Front half of the shorter of two gripping jaws on a toy robot's hand. Origin on the jaw's pivot; x toward its knuckle, z along the pivot from the jaw's seam. The jaw grips on its −y side.

- The palm's lug has a 4.2 mm hole from z = 8 to 12. Round it is a pocket of 6.2 mm radius, 2.4 mm deep, open from −31.5° to +66.5° with the jaw closed.
- The jaw opens by 35°. Forced further, with 10 N at the tip, it must stop without breaking.
- Drive: a round rim 3 mm thick, its centre 10.25 mm from the pivot at −124.5° when closed. It enters from the front at assembly and swings the jaw.
- The back half has a screw tube at (30, 3), which reaches 1.8 mm into this half.
- A pad with a 3 mm peg sits on the outer side at x = 23, on the seam.
- Reach 60 to 70 mm; it must hold small, smooth things.
- 50,000 a year.

The jaw is bulky for its load, so it is a hollow ABS shell with 1.5 mm walls, split on the seam and moulded without slides.

A 3.9 mm trunnion turns in the lug. Beside it stands a key of 6 mm radius, 30° to each side, which meets the pocket's end 1.5° after full opening. With 10 N at the tip, 65 mm out, this half takes 325 N mm on a face of about 9 mm²: roughly 9 MPa.

A fork with a 3.2 mm slot takes the drive rim. The prong nearer the jaw's tip is flared, so the jaw can be laid over the rim from the side.

From the knuckle, 38 mm out, the tip runs on for 31 mm and turns in by 40°. Ribs 0.9 mm high, 4 mm apart, help it to hold smooth things.

At (30, 3) a 5.4 mm boss enters the back half's tube and takes the screw. Half of a 3.1 mm hole lies on the seam for the pad's peg.

The model, in CadQuery:

```python
"""Short jaw front."""

import math
import cadquery as cq

DRAFT = 1.0
RIB_DRAFT = 0.6
REACH = 70  # deeper than any shell
FIT = 0.1
LEAD_IN, SMALL_LEAD_IN = 0.5, 0.3
PEG = 3
PEG_PLAY = 0.1
PILOT = 2.1
BOSS = 5.4
BEAD_D = 3
FORK_ANGLE = 22
FORK_LONG = 12
FORK_PRONG = 1.7
LUG_Z = (8, 12)
TRUNNION = 4
JAW_KEY_R = 6
JAW_KEY_HALF = 30
JAW_KEY_HIGH = 2.2
JAW_ANGLE, JAW_LONG, JAW_FACE, JAW_BACK, JAW_WALL, JAW_TIP_HALF = 12.5, 38, -3, 11, 1.5, 9.5
JAW_ROWS = ((7, -8, 5, 7, 2.4), (13, -11, 10.5, 11, 2.4), (23, -12, 13, 12.5, 2.4), (32, -11, 10.5, 11.5, 2.4), (39, -8, 5, 9, 2.4))
SHORT_TIP = (-40, 31)
JAW_NOSE = ((-16, 9.7), (-6, 7.6), (0.5, 3.6))  # the tip's half width, from its end


def at_angle(radius, angle, about=(0, 0)):
    return about[0] + radius * math.cos(math.radians(angle)), about[1] + radius * math.sin(math.radians(angle))


def beside(points, gap, closed=False):
    """The points moved by gap to the left of their line."""
    moved, count = [], len(points)
    for k, p in enumerate(points):
        legs = [(points[k - 1], p)] * (closed or k > 0) + [(p, points[(k + 1) % count])] * (closed or k < count - 1)
        normals = [cq.Vector(a[1] - b[1], b[0] - a[0]).normalized() for a, b in legs]
        mean = (normals[0] + normals[-1]).normalized()
        step = mean * (gap / mean.dot(normals[0]))
        moved.append((p[0] + step.x, p[1] + step.y))
    return moved


def wedge(points, high, draft=DRAFT, inset=0):
    """A polygon that stands at z = 0 and narrows upward. Corners run anticlockwise."""
    lean = high * math.tan(math.radians(draft))
    wires = [
        cq.Wire.makePolygon([cq.Vector(x, y, z) for x, y in beside(points, inset + gap, closed=True)], close=True)
        for z, gap in ((0, 0), (high, lean))
    ]
    return cq.Solid.makeLoft(wires, True)


def corners(x0, y0, x1, y1):
    return [(x0, y0), (x1, y0), (x1, y1), (x0, y1)]


def peg(x, y, d, high):
    """A round post of diameter d at its top, which widens toward z = 0."""
    foot = d / 2 + high * math.tan(math.radians(DRAFT))
    return cq.Solid.makeCone(foot, d / 2, high, cq.Vector(x, y, 0), cq.Vector(0, 0, 1))


def turned(x, y, points):
    """A solid about a line along Z from a profile of (radius, z)."""
    return cq.Workplane("XZ").polyline(points).close().revolve(360, (0, 0, 0), (0, 1, 0)).translate((x, y, 0)).val()


def socket(x, y, d, mouth, end, draft=0, lead=LEAD_IN):
    """A hole of diameter d with a lead-in at z = mouth; with draft it narrows toward z = end."""
    way, lean = math.copysign(1, end - mouth), abs(end - mouth) * math.tan(math.radians(draft))
    return turned(x, y, [(0, mouth), (d / 2 + lead, mouth), (d / 2, mouth + way * lead), (d / 2 - lean, end), (0, end)])


def spigot(x, y, d, tip, root, draft=0, lead=SMALL_LEAD_IN):
    """A post of diameter d with a chamfer at z = tip; with draft it widens toward z = root."""
    way, lean = math.copysign(1, root - tip), abs(root - tip) * math.tan(math.radians(draft))
    return turned(x, y, [(0, tip), (d / 2 - lead, tip), (d / 2, tip + way * lead), (d / 2 + lean, root), (0, root)])


def arch(x0, y0, x1, y1, depth, n, slope, tilt):
    half, along = math.hypot(x1 - x0, y1 - y0) / 2, cq.Vector(x1 - x0, y1 - y0).normalized()
    middle, up = cq.Vector((x0 + x1) / 2, (y0 + y1) / 2), cq.Vector(along.y * tilt, -along.x * tilt, 1)
    lean, fine = min(slope * depth, 0.6 * half), []
    for k in range(241):
        turn = k * math.pi / 240
        rise = math.sin(turn) ** (2 / n) if 0 < k < 240 else 0
        fine.append((-(half - lean * rise) * math.copysign(abs(math.cos(turn)) ** (2 / n), math.cos(turn)), depth * rise))
    run = [0]
    for a, b in zip(fine, fine[1:]):
        run.append(run[-1] + math.dist(a, b))
    points = [fine[0]]
    for k in range(1, 12):
        s = run[-1] * k / 12
        i = max(j for j, r in enumerate(run) if r <= s)
        t = (s - run[i]) / (run[i + 1] - run[i])
        points.append([a + (b - a) * t for a, b in zip(fine[i], fine[i + 1])])
    points.append(fine[-1])
    ways = [(along * lean + up * (way * depth)).normalized() * (run[-1] / 12) for way in (1, -1)]
    curve = cq.Edge.makeSpline(
        [middle + along * u + up * v for u, v in points],
        tangents=ways,
        parameters=[float(k) for k in range(13)],
        scale=False,
    )
    return cq.Wire.assembleEdges([curve, cq.Edge.makeLine(cq.Vector(x1, y1), cq.Vector(x0, y0))])


def even(rows, step=6):
    """Rows at even steps, on curves that pass through the given ones and never overshoot them."""
    steps = [max(math.dist(a[:2], b[:2]), math.dist(a[2:4], b[2:4]), abs(a[4] - b[4])) for a, b in zip(rows, rows[1:])]
    rates = [[(v - u) / h for u, v in zip(a, b)] for a, b, h in zip(rows, rows[1:], steps)]
    slopes = [rates[0], *([2 * p * q / (p + q) if p * q > 0 else 0 for p, q in zip(a, b)] for a, b in zip(rates, rates[1:])), rates[-1]]
    out, count = [], max(round(sum(steps) / step), 8)
    for i in range(count + 1):
        s, k = i * sum(steps) / count, 0
        while k < len(steps) - 1 and s > steps[k]:
            s, k = s - steps[k], k + 1
        t, h = s / steps[k], steps[k]
        out.append([(1 + 2 * t) * (1 - t) ** 2 * a + t * (1 - t) ** 2 * h * p + t * t * (3 - 2 * t) * b + t * t * (t - 1) * h * q
                    for a, b, p, q in zip(rows[k], rows[k + 1], slopes[k], slopes[k + 1])])
    return out


def lofted(rows, inset=0):
    """The half of a skin that runs along X, moved inward by inset, ends included."""
    rows = even(rows)
    laid = []
    for k, row in enumerate(rows):
        before, after = rows[max(k - 1, 0)], rows[min(k + 1, len(rows) - 1)]
        a, b = (cq.Vector(after[i] - before[i], after[i + 1] - before[i + 1]) for i in (0, 2))
        in_a, in_b = cq.Vector(-a.y, a.x).normalized(), cq.Vector(b.y, -b.x).normalized()
        rise, shift = (after[4] - before[4]) / ((a.x + b.x) / 2), (in_a.x + in_b.x) / 2
        steep = min(1 / min(a.normalized().x, b.normalized().x), 4)
        laid.append([row[0] + inset * in_a.x, row[1] + inset * in_a.y, row[2] + inset * in_b.x, row[3] + inset * in_b.y,
                     row[4] - inset * (math.hypot(1, rise) - rise * shift), row[5], steep, shift])
    for end, way in ((0, 1), (-1, -1)):
        last, inner = laid[end], laid[end + way]
        pitch = abs(inner[0] + inner[2] - last[0] - last[2]) / 2
        part = min(inset * (1 - way * last[7]) / pitch, 0.6)
        last[:5] = [p + (q - p) * part for p, q in zip(last[:5], inner[:5])]
    lean = math.tan(math.radians(DRAFT))
    return cq.Solid.makeLoft([arch(*row[:6], 1.5 * lean * row[6], lean * (1 - 2 * k / (len(laid) - 1))) for k, row in enumerate(laid)])


JAW = [(x, y0, x, y1, depth, n) for x, y0, y1, depth, n in JAW_ROWS]
JAW_SCREW = (JAW_LONG - 8, 3)
PAD_X = 23

tip_angle, tip_long = SHORT_TIP
knuckle = (JAW_LONG, 0)
tip_end = at_angle(tip_long, tip_angle, knuckle)


def skin(inset):
    """X runs from the pivot to the knuckle, and the ribbed face looks to -Y."""
    line = [knuckle, at_angle(5, tip_angle + 180, tip_end)]
    inner, outer = beside(line, -3.5), beside(line, 4)
    plan = [*inner, at_angle(2.2, tip_angle - 90, tip_end), at_angle(2.2, tip_angle + 90, tip_end), *outer[::-1]]

    back = cq.Workplane(obj=lofted(JAW, inset)).intersect(
        cq.Workplane(obj=wedge(corners(0, JAW_FACE, 50, JAW_BACK), REACH, inset=inset))
    )
    start, middle, end = [(x, z - inset) for x, z in JAW_NOSE]
    nose = (
        cq.Workplane("XZ", origin=(0, 8, 0))
        .moveTo(*start)
        .threePointArc(middle, end)
        .lineTo(end[0], 12)
        .lineTo(start[0], 12)
        .close()
        .extrude(16)
        .rotate((0, 0, 0), (0, 0, 1), tip_angle)
        .translate((tip_end[0], tip_end[1], 0))
    )
    blade = cq.Workplane(obj=wedge(plan, JAW_TIP_HALF - inset, inset=inset)).cut(nose)
    return back.union(
        cq.Workplane().add([
            peg(0, 0, 13 - 2 * inset, LUG_Z[0] - 0.2 - inset),
            wedge(corners(0, -2.8, 12, 4.6), 7 - inset, inset=inset),
            peg(JAW_LONG, 0, 13 - 2 * inset, 11.5 - inset),
            blade.val(),
        ])
    )


def turned_place(about, angle, x, y):
    return cq.Location(cq.Vector(*about), cq.Vector(0, 0, 1), angle) * cq.Location(cq.Vector(x, y, 0))


grips = [(cq.Location(cq.Vector(x, JAW_FACE + 0.3, 0)), 10) for x in range(11, 31, 4)]
grips += [(turned_place(knuckle, tip_angle, x, -3.2), min(JAW_TIP_HALF - 1.2, 4.5 + 0.25 * (tip_long - x)))
          for x in range(9, tip_long - 4, 4)]
grips += [(turned_place(knuckle, angle, 0, -6.2), 9.5) for angle in (-38, -4)]
ribs = [wedge(corners(-0.6, -1.2, 0.6, 0), long, RIB_DRAFT).moved(place) for place, long in grips]

back = [at_angle(5, tip_angle, knuckle), at_angle(6, tip_angle + 180, tip_end)]
ridge = wedge([*beside(back, 3.4), *beside(back, 4.7)[::-1]], 3.5)

key = (
    cq.Workplane("XY", origin=(0, 0, 7))
    .lineTo(*at_angle(JAW_KEY_R, -JAW_KEY_HALF))
    .threePointArc((JAW_KEY_R, 0), at_angle(JAW_KEY_R, JAW_KEY_HALF))
    .close()
    .extrude(LUG_Z[0] + JAW_KEY_HIGH - 7)
)

# Two prongs that take the drive rim, here called the bead. Flared, the one on +Y lets the rim in from the side.
gap, outer, bead = BEAD_D / 2 + FIT, BEAD_D / 2 + FIT + FORK_PRONG, 9.9
fork = (
    cq.Workplane("XY")
    .polyline([
        (5.4, -outer),
        (FORK_LONG - 0.5, -outer + 0.2),
        (FORK_LONG, -gap - 0.5),
        (FORK_LONG - 0.5, -gap),
        (7.2, -gap),
        (7.2, gap),
        (bead, gap),
        (FORK_LONG, gap + (FORK_LONG - bead) * math.tan(math.radians(FORK_ANGLE))),
        (FORK_LONG - 0.5, outer - 0.2),
        (5.4, outer),
    ])
    .close()
    .extrude(2.6)
    .rotate((0, 0, 0), (0, 0, 1), -90 - FORK_ANGLE - JAW_ANGLE)
)

# The boss enters the mouth of its tube, and so the two shells are located.
room = skin(JAW_WALL).cut(cq.Workplane(obj=spigot(*JAW_SCREW, BOSS, 0, REACH, RIB_DRAFT, LEAD_IN)))
pilot_hole = cq.Workplane(obj=socket(*JAW_SCREW, PILOT, 0, 8, 0.5, SMALL_LEAD_IN))
pad_hole = cq.Workplane("XZ", origin=(PAD_X, JAW_BACK - 3, 0)).circle((PEG + PEG_PLAY) / 2).extrude(-22)

jaw = (
    skin(0)
    .union(
        cq.Workplane().add([
            ridge,
            peg(0, 0, 13.7, 2.6),
            spigot(0, 0, TRUNNION - 0.1, LUG_Z[1] - 0.3, 7, RIB_DRAFT),
            spigot(JAW_LONG, 0, 6, 13, 11, lead=0.6),
        ])
    )
    .union(key)
    .union(cq.Workplane().add(ribs))
    .union(fork)
    .cut(room)
    .cut(pilot_hole)
    .cut(pad_hole)
)

result = jaw
```
